This is the link between a welding robot's shoulder and elbow, whose axes are 760 mm apart. Both reducers bolt to its inner side.

Datum: the shoulder axis and the plane of both reducer faces; "out" is away from the robot.
- Shoulder: 160 mm spigot, twelve M10 on 136 mm. Elbow: 120 mm, twelve M8 on 98 mm. All are screwed from outside; each has a 6 mm locating pin.
- Neighbouring ring faces lie 14 mm in.
- Elbow stop: two buffers, 16 mm high on M6 studs, 112 mm below the elbow axis and 28 mm in. Their faces stand ±30 mm from the centreline. Room there: 44 mm in.
- A 48 mm cable sleeve runs 58 mm out, and a 20 mm cable 105 mm out. Both are held at 272 and 490 mm height.
- Shoulder stops: buffers on the shoulder housing meet the arm's front edge about 230 mm up and its rear edge about 390 mm up.
- Each reducer is greased from outside through an M8 hole. The shoulder's zero mark is on its housing, 160 mm up.

Peak torque is 2,695 N m at the shoulder. Only a coarse machining centre takes this length. 1,500 a year.

Stiffness over 760 mm matters most, so the arm is a closed box in ductile iron, sand cast with two cores. Its skins are 7 mm and its side walls about 10 mm. At the waist, about 120 mm wide and 41 mm deep, the peak torque gives 2,695 N m / 60,000 mm³ = 45 MPa.

Three 50 mm windows in the inner skin support the core and let the sand out; cup plugs close them. The waist bows to the rear.

On the outside a channel takes the sleeve, and a bridge from 245 to 513 mm height closes over it. The bridge holds both cables' clamps and leaves 55 mm for the 48 mm sleeve.

The stop lug is 28 mm wide, which with 16 mm buffers puts their faces at ±30 mm.

Both reducer seats face the same way. They are roughed on the coarse machine, then pilots and faces are ground. In a plain corner between pilot and face, a wheel leaves a radius that can hold the reducer off its face. Both corners therefore have an undercut, 2 mm wide and 0.3 mm deep into bore and face.

The part in build123d (millimetres):

```python
"""Lower arm. The Y axis is the shoulder's and points in, toward the robot; the reducer faces lie at y = -122. Z is height, and +X the front."""

import math
from functools import cache
from typing import NamedTuple
from build123d import *

class Cut(NamedTuple):
    """A machined feature. It opens toward side at level, and its spots are the other two coordinates."""
    kind: str
    side: str
    level: float
    size: object            # a diameter, or (width, height, corner radius)
    depth: float = 0
    spots: list = [(0, 0)]
    above: float = 0        # metal that stands over level and goes too
    lead: float = 0         # chamfer at the mouth
    fit: bool = False       # H7
    island: float = 0       # a spigot that stays in the middle
    through: bool = False


class Reducer(NamedTuple):
    flange: float
    spigot: float
    case_circle: float
    carrier: float
    carrier_circle: float
    face_ring: float        # bore of the O-ring in the carrier's face, inside its bolts
    screw: int
    length: float           # overall, from the carrier's face to the back of the spur gears
    rear: float             # the circle that those gears sweep
    room: float             # the bore round them
    ratio: int
    grams: tuple            # case, carrier and each disc
    name: str

    @property
    def tail(self):
        """How far it reaches behind the case's seat."""
        return self.length - CARRIER_FACE

    @property
    def setback(self):
        """From the case's seat to the motor's."""
        return self.tail + END_ROOM + MOTOR_WALL

    @property
    def case_ring(self):
        return self.spigot - 2 * O_RING_GROOVE[0]


def polar(radius, angle, at=(0, 0)):
    return at[0] + radius * math.cos(math.radians(angle)), at[1] + radius * math.sin(math.radians(angle))


def ring(circle, count, first=0, at=(0, 0)):
    return [polar(circle / 2, first + k * 360 / count, at) for k in range(count)]


def grid(firsts, seconds):
    return [(a, b) for a in firsts for b in seconds]


def either(middle, half):
    return middle - half, middle + half


def oblong(width, height, radius, at=(0, 0)):
    a, b = width / 2 - radius, height / 2 - radius
    return [(at[0] + i * a, at[1] + k * b, radius) for i, k in ((-1, -1), (1, -1), (1, 1), (-1, 1))]


def between(a0, a1, b0, b1, radius):
    return oblong(a1 - a0, b1 - b0, radius, ((a0 + a1) / 2, (b0 + b1) / 2))


SHOULDER_X, SHOULDER_Z = SHOULDER = 150, 505
LOWER_ARM = 760
DRAFT, STOCK = 1.5, 3
PRESS = 0.01
PITCH = {3: 0.5, 4: 0.7, 5: 0.8, 6: 1, 8: 1.25, 10: 1.5, 12: 1.75, 16: 2, 20: 2.5}
CLEAR = {3: 3.4, 4: 4.5, 5: 5.5, 6: 6.6, 8: 9, 10: 11, 16: 18, 20: 21}
BIG_REDUCER = Reducer(244, 190, 220, 160, 136, 113, 10, 92, 140, 148, 141, (4800, 8600, 1200),
                      "cycloidal reducer size 110, 244x92, 141:1, 1078 N m, with main bearings")  # at the shoulder, whose features are named L; the elbow's are named U
U_REDUCER = Reducer(190, 146, 170, 120, 98, 78, 8, 76, 104, 144, 121, (3400, 3800, 680), "cycloidal reducer size 40, 190x76, 121:1, 412 N m, with main bearings")
CARRIER_FACE = 46
REDUCER_BOLTS, FIRST_BOLT = 12, 15
DOWEL, DOWEL_DEPTH = (6, 16), 10  # one clocks each case and each carrier
END_ROOM = 2
MOTOR_WALL = 20
O_RING_GROOVE = (1.5, 2.8)
UNDERCUT = (2, 0.3)  # width, and depth into bore and face
U_BUFFER = (28, 16, 6, 10)
SEAT_Y = -76
ARM_BACK_Y = -111
CARRIER_Y = SEAT_Y - CARRIER_FACE


def carrier_bolts(reducer, at=(0, 0)):
    return ring(reducer.carrier_circle, REDUCER_BOLTS, FIRST_BOLT, at)


def dowel_spot(circle, at=(0, 0)):
    return [polar(circle / 2, 180, at)]


def dowel_hole(side, level, circle, at=(0, 0)):
    return Cut("drilled", side, level, DOWEL[0] - PRESS, DOWEL_DEPTH + 1, dowel_spot(circle, at), fit=True)


def wheel_undercut(reducer, at=(0, 0)):
    """Clears the corner between a carrier's pilot and its face, where the grinding wheel would leave a radius."""
    width, depth = UNDERCUT
    return Cut("groove", "+Y", CARRIER_Y + width, reducer.carrier + 2 * depth, width + depth, [at], island=reducer.carrier - 2 * width)


def zero_mark(side, level, at):
    """A drilled dot that faces its fellow when the joint is at zero. The pair gives the motor's turn, and the encoder the rest."""
    return Cut("drilled", side, level, 3, 1, [at], above=1)


ROLLERS = [(side * angle, z) for angle, z in ((11, 99.5), (40, 45), (40, 155), (96, 155), (152, 155)) for side in (1, -1)]
LUG_TOP = 665
SADDLE_SPAN = 44
ARM = [(0, 0, 120), (423, 335, -400), (523, 480, -500), (0, LOWER_ARM, 82), (-174, 696, -100), (80, 540, 180), (-310, 120, -200)]
ARM_PARTING_Y, ARM_FLOOR_Y, ARM_RIM_Y, TUNNEL_Y, BRIDGE_Y = -126, -152, -157, -207, -217
ARM_RIM, ARM_WALL, ARM_EDGE = 14, 7, 9
BRIDGE, RAMP = (245, 513), 105
CORE_WINDOWS, CORE_WINDOW_D = [(-34, 215), (-38, 380), (-34, 545)], 50
ARM_SADDLES = [(-30, 272), (-40, 490)]
HUB_SEAT_Y = ARM_FLOOR_Y + 2
U_LUG = (28, 30, 31)
U_STOP_R = 112
U_STOP_Y = -94
ARM_CUTS = {
    "L pilot": Cut("pocket", "+Y", ARM_BACK_Y, BIG_REDUCER.carrier, ARM_BACK_Y - CARRIER_Y, above=2, lead=1, fit=True),
    "U pilot": Cut("pocket", "+Y", ARM_BACK_Y, U_REDUCER.carrier, ARM_BACK_Y - CARRIER_Y, [(0, LOWER_ARM)], lead=1, fit=True),
    "L relief": Cut("pocket", "+Y", CARRIER_Y, 100, 1, above=0.2),
    "U relief": Cut("pocket", "+Y", CARRIER_Y, 70, 1, [(0, LOWER_ARM)], above=0.2),
    "L undercut": wheel_undercut(BIG_REDUCER),
    "U undercut": wheel_undercut(U_REDUCER, (0, LOWER_ARM)),
    "core plugs": Cut("pocket", "+Y", ARM_BACK_Y, CORE_WINDOW_D + 5, 5, CORE_WINDOWS),
    "lug flanks": Cut("pocket", "+Y", ARM_BACK_Y + 2, (14, U_LUG[1] + 16, 5.2), spots=grid(either(0, U_LUG[0] / 2 + 7), [LOWER_ARM - U_STOP_R]), above=U_LUG[2] - 2),
    "buffers": Cut("tapped", "+X", U_LUG[0] / 2, U_BUFFER[2], U_LUG[0], [(U_STOP_Y, LOWER_ARM - U_STOP_R)], through=True),
    "L bolts": Cut("drilled", "+Y", CARRIER_Y, CLEAR[10], CARRIER_Y - ARM_FLOOR_Y, carrier_bolts(BIG_REDUCER), through=True),
    "U bolts": Cut("drilled", "+Y", CARRIER_Y, CLEAR[8], CARRIER_Y - ARM_FLOOR_Y, carrier_bolts(U_REDUCER, (0, LOWER_ARM)), through=True),
    "L dowel": dowel_hole("+Y", CARRIER_Y, BIG_REDUCER.carrier_circle),
    "U dowel": dowel_hole("+Y", CARRIER_Y, U_REDUCER.carrier_circle, (0, LOWER_ARM)),
    "L mark": zero_mark("+Y", ARM_BACK_Y, (0, LUG_TOP - SHOULDER_Z + 5)),
    "U mark": zero_mark("+Y", ARM_BACK_Y + U_LUG[2], (0, LOWER_ARM - U_STOP_R - 4)),
    "L hub seat": Cut("pocket", "-Y", HUB_SEAT_Y, 160, above=2),
    "U hub seat": Cut("pocket", "-Y", HUB_SEAT_Y + 6, 116, spots=[(0, LOWER_ARM)], above=8),
    "L grease": Cut("tapped", "-Y", HUB_SEAT_Y, 8, CARRIER_Y - HUB_SEAT_Y, [(43, -9)], through=True),
    "sling holes": Cut("tapped", "-Y", HUB_SEAT_Y, 8, 14, [(-2, -42), (18, -45)]),
    "U grease": Cut("tapped", "-Y", HUB_SEAT_Y + 6, 8, CARRIER_Y - HUB_SEAT_Y - 6, [(0, LOWER_ARM - 28)], through=True),
    "saddle seats": Cut("pocket", "-Y", BRIDGE_Y + 1, (66, 28, 5), spots=ARM_SADDLES, above=1),
    "saddle screws": Cut("drilled", "-Y", BRIDGE_Y + 1, CLEAR[6], 9, [(a, z) for x, z in ARM_SADDLES for a in either(x, SADDLE_SPAN / 2)], through=True),
}
SPOUT_TURN = 222
X, Y, Z = Vector(1, 0, 0), Vector(0, 1, 0), Vector(0, 0, 1)
SPOUT_WAY = X.rotate(Axis.Y, -SPOUT_TURN)
SIDES = {"+X": (Y, Z, X), "-X": (Y, Z, -X), "+Y": (X, Z, Y), "-Y": (X, Z, -Y), "+Z": (X, Y, Z), "-Z": (X, Y, -Z),
         "+spout": (Y, SPOUT_WAY.cross(Y), SPOUT_WAY),
         **{f"+spoke {angle}": (Y.rotate(Axis.Z, angle), Z, X.rotate(Axis.Z, angle)) for angle, _ in ROLLERS}}


def on(side, level, at=(0, 0)):
    """The plane that looks toward side, at that level and spot."""
    u, v, out = SIDES[side]
    return Plane(u * at[0] + v * at[1] + out * (level if side[0] == "+" else -level), u, out)


def contour(circles, inset=0):
    """The face inside the tangents round circles (x, y, radius), listed anticlockwise."""
    circles = [(x, y, r - inset) for x, y, r in circles]
    pairs = list(zip(circles, circles[1:] + circles[:1]))
    normals = [math.degrees(math.atan2(b[1] - a[1], b[0] - a[0]) + math.asin((a[2] - b[2]) / math.dist(a[:2], b[:2]))) - 90 for a, b in pairs]
    edges = []
    for (a, b), before, after in zip(pairs, normals[-1:] + normals, normals):
        sweep = (after - before) % 360 if a[2] > 0 else -((before - after) % 360)
        edges.append(Edge.make_three_point_arc(*(polar(a[2], before + sweep * f, a) for f in (0, 0.5, 1))))
        edges.append(Edge.make_line(polar(a[2], after, a), polar(b[2], after, b)))
    return Face(Wire(edges))


def disc(radius, at=(0, 0)):
    return Face(Wire.make_circle(radius, Plane((*at, 0))))


def pad(outline, axis, start, end, taper=0, edge=0, heel=0):
    """An outline, drawn in the other two coordinates, extruded along axis with draft; edge rounds its far rim, heel its near one."""
    face = outline if isinstance(outline, Face) else contour(outline)
    plane = {"X": Plane.YZ.offset(start), "Y": Plane.XZ.offset(-start), "Z": Plane.XY.offset(start)}[axis]
    way = SIDES["+" + axis][2] * math.copysign(1, end - start)
    face = plane * face
    with BuildPart() as part:
        extrude(face, abs(end - start), way)
        if taper:
            draft(part.faces().sort_by(Axis((0, 0, 0), way))[1:-1], Plane(plane.origin, z_dir=way), taper)
        for radius, rim in ((edge, -1), (heel, 0)):
            if radius:
                fillet(part.faces().sort_by(Axis((0, 0, 0), way))[rim].edges(), radius)
    return part.part.solid()


def spun(points):
    """A solid of revolution about z from corners (radius, z)."""
    return Solid.revolve(Face(Wire.make_polygon([(r, 0, z) for r, z in points])), 360, Axis.Z)


def drill_depth(cut):
    """How deep the drill's full diameter goes."""
    if cut.kind == "tapped":
        return cut.depth + (2.5 if cut.through else 2) * PITCH[cut.size]
    return cut.depth + cut.through


def cutter(cut):
    """The room that a feature takes, with its mouth at z = 0."""
    if cut.kind == "face":
        return Solid.make_box(*cut.size, cut.above + 1, Plane((-cut.size[0] / 2, -cut.size[1] / 2, 0)))
    top, floor = cut.above + bool(cut.above) / 2, -cut.depth - cut.through / 2
    if isinstance(cut.size, tuple):
        return pad(oblong(*cut.size), "Z", floor, top)
    r = cut.size / 2
    if cut.kind == "flute":  # from its first spot to its second
        return pad([(0, 0, r), (0, top, r)], "X", 0, math.dist(*cut.spots))
    mouth = [(r, -cut.lead), (r + cut.lead, 0), *([(r, 0)] if top else [])] if cut.lead else []
    mouth += [(r, top)] if top or not cut.lead else []
    if cut.kind in ("pocket", "groove"):
        return spun([(cut.island / 2, top), (cut.island / 2, floor), (r, floor), *mouth])
    deep = drill_depth(cut)
    if cut.kind == "drilled":
        return spun([(0, top), (0, -deep - r * math.tan(math.radians(20))), (r, -deep), *mouth])
    core, thread = r - PITCH[cut.size] / 2, cut.depth + 2 * PITCH[cut.size] * cut.through
    return spun([(0, top), (0, -deep - core * math.tan(math.radians(20))), (core, -deep), (core, -thread), (r, -thread), *mouth])


def machine(cuts):
    """Takes the listed features from the part that is being built, one after the other."""
    for cut in cuts.values():
        tool, spots = cutter(cut), cut.spots[:1] if cut.kind == "flute" else cut.spots
        add([on(cut.side, cut.level, at).location * tool for at in spots], mode=Mode.SUBTRACT)


def blend(part, radius, above=-math.inf):
    """Rounds the seam that the last feature made, or what lies of it above a height."""
    fillet([edge for edge in part.edges(Select.NEW) if edge.center().Z > above], radius)


@cache
def lower_arm_skin():
    low, high = BRIDGE
    flank = [(-100, -150, 5), (-100, 880, 5), (ARM_RIM_Y + 5, 880, 5), (ARM_RIM_Y - 120, high + RAMP + 40, -120), (BRIDGE_Y + 40, high, 40),
             (BRIDGE_Y + 40, low, 40), (ARM_RIM_Y - 120, low - RAMP - 40, -120), (ARM_RIM_Y + 5, -150, 5)]
    with BuildPart() as skin:
        add(pad(ARM, "Y", ARM_PARTING_Y, BRIDGE_Y - 5, DRAFT))
        add(pad(flank, "X", -200, 200), mode=Mode.INTERSECT)
        blend(skin, ARM_EDGE)
        add(pad(ARM, "Y", ARM_PARTING_Y, ARM_BACK_Y, DRAFT, ARM_EDGE))
        add(pad(oblong(U_LUG[0] + 2 * STOCK, U_LUG[1], 3, (0, LOWER_ARM - U_STOP_R - 1)), "Y", ARM_BACK_Y - 1, ARM_BACK_Y + U_LUG[2], 1.1))
    return skin.part


@cache
def lower_arm_channel():
    """The sleeve's way, open but for the bridge."""
    with BuildPart() as channel:
        add(pad(contour(ARM, ARM_RIM), "Y", BRIDGE_Y - 12, ARM_FLOOR_Y, edge=4))
        add(pad(between(BRIDGE_Y - 30, TUNNEL_Y, *BRIDGE, 4), "X", -200, 200), mode=Mode.SUBTRACT)
    return channel.part


@cache
def lower_arm_hollow():
    with BuildPart() as hollow:
        add(pad(contour(ARM, ARM_WALL + 3), "Y", ARM_FLOOR_Y + ARM_WALL, ARM_BACK_Y - ARM_WALL, edge=5, heel=5))
        add(pad(between(-200, 200, 104, LOWER_ARM - U_STOP_R - 20, 5), "Y", BRIDGE_Y, 0), mode=Mode.INTERSECT)
        for at in CORE_WINDOWS:
            add(pad(disc(CORE_WINDOW_D / 2, at), "Y", ARM_PARTING_Y, ARM_BACK_Y + 30, 3))
    return hollow.part


with BuildPart() as arm:
    add(lower_arm_skin())
    add(lower_arm_channel(), mode=Mode.SUBTRACT)
    add(lower_arm_hollow(), mode=Mode.SUBTRACT)
    machine(ARM_CUTS)

result = arm.part
```
